Each lift cylinder of a tractor's rear hitch pushes down on a foot at the side of the rear case, with up to 59 kN, and this part is that foot, 200 a year for both sides. Measured back from the rear axle and up from the ground, the case has M16 threads, 25 mm deep, at 150/520, 150/740, 190/590 and 190/680 mm, and the cylinder's 25 mm pin lies at 290/566. The cylinder stands almost upright over its pin; its fork is 22 mm wide inside, centred 10 mm out from the case's face, and is open for 44 mm from the pin; mud and spray reach everything here. The hitch's lower link swings up under the foot, 4 to 24 mm out from the case's face: a bar 76 mm high that pivots at 150/380 mm and stands 35° above level at full lift. Levelling the implement can set the link's rear end, 801 mm from the pivot, another 50 mm higher.

The fork's middle is 10 mm from the case, so a flat 20 mm plate lying on the case fills it with 1 mm free on each side. No bend or weld is needed, and the same plate fits left and right. I laser-cut it from S355, drill the holes in a jig and powder-coat it.

The pin presses with 59,000 / (25 × 20) = 118 N/mm², which S355 carries. The pin sits 120 mm behind the middle of the bolts, so the push also turns the plate with 7.1 kN m. The lowest bolt then takes about 29 kN across its shank. That is more than friction holds, so at full pressure the bolts bear on the sides of their holes; an M16 of class 8.8 stands it.

The outline runs tall and narrow along the four bolts and reaches back only at the pin, with about 30 mm round its centre, inside the fork's opening. Its lower edge slopes up to the rear, and the lower link passes 5 mm below it at full lift. A link levelled 50 mm higher would run 12 mm into the plate, though, and with only 17 mm of steel under the pin's hole I can't trim that away. So I've asked the hitch control's designer for an upper limit that stops the lift when the higher link reaches 35°, which takes back up to 50 mm at the link's end and keeps the 5 mm free. The control reads only the cylinder's stroke, not the link, so whoever levels the links must set this limit anew before the next full lift. If that is forgotten, the link still hits the plate, so I've asked for a warning in the tractor's manual too.

CAD program (CadQuery, mm):

```python
"""Hitch plate."""

import cadquery as cq

CLEAR = {3: 3.4, 4: 4.5, 5: 5.5, 6: 6.6, 8: 9, 10: 11, 12: 13.5, 16: 17.5, 20: 22}
LINK_T = 20
RAM_FOOT = (290, 566)
HITCH_PLATE_BOLTS = [(150, 520), (150, 740), (190, 590), (190, 680)]
PIN_D = 25

# (y, z, corner radius)
# The lower link passes close under the sloping edge; the hitch control has to stop it at 35 degrees
corners = [
    (122, 492, 12),
    (RAM_FOOT[0] + 30, RAM_FOOT[1] - 23, 30),
    (RAM_FOOT[0] + 30, RAM_FOOT[1] + 30, 28),
    (240, RAM_FOOT[1] + 34, 14),
    (215, 770, 20),
    (122, 770, 12),
]

plate = (
    cq.Workplane("YZ")
    .polyline([(y, z) for y, z, _ in corners])
    .close()
    .extrude(LINK_T / 2, both=True)
)
for y, z, radius in corners:
    plate = plate.edges(cq.selectors.NearestToPointSelector((0, y, z))).fillet(radius)

plate = (
    plate.faces(">X")
    .workplane(origin=(0, 0, 0))
    .pushPoints(HITCH_PLATE_BOLTS)
    .hole(CLEAR[16])
)
plate = (
    plate.faces(">X")
    .workplane(origin=(0, 0, 0))
    .pushPoints([RAM_FOOT])
    .hole(PIN_D + 0.3)
)

result = plate
```
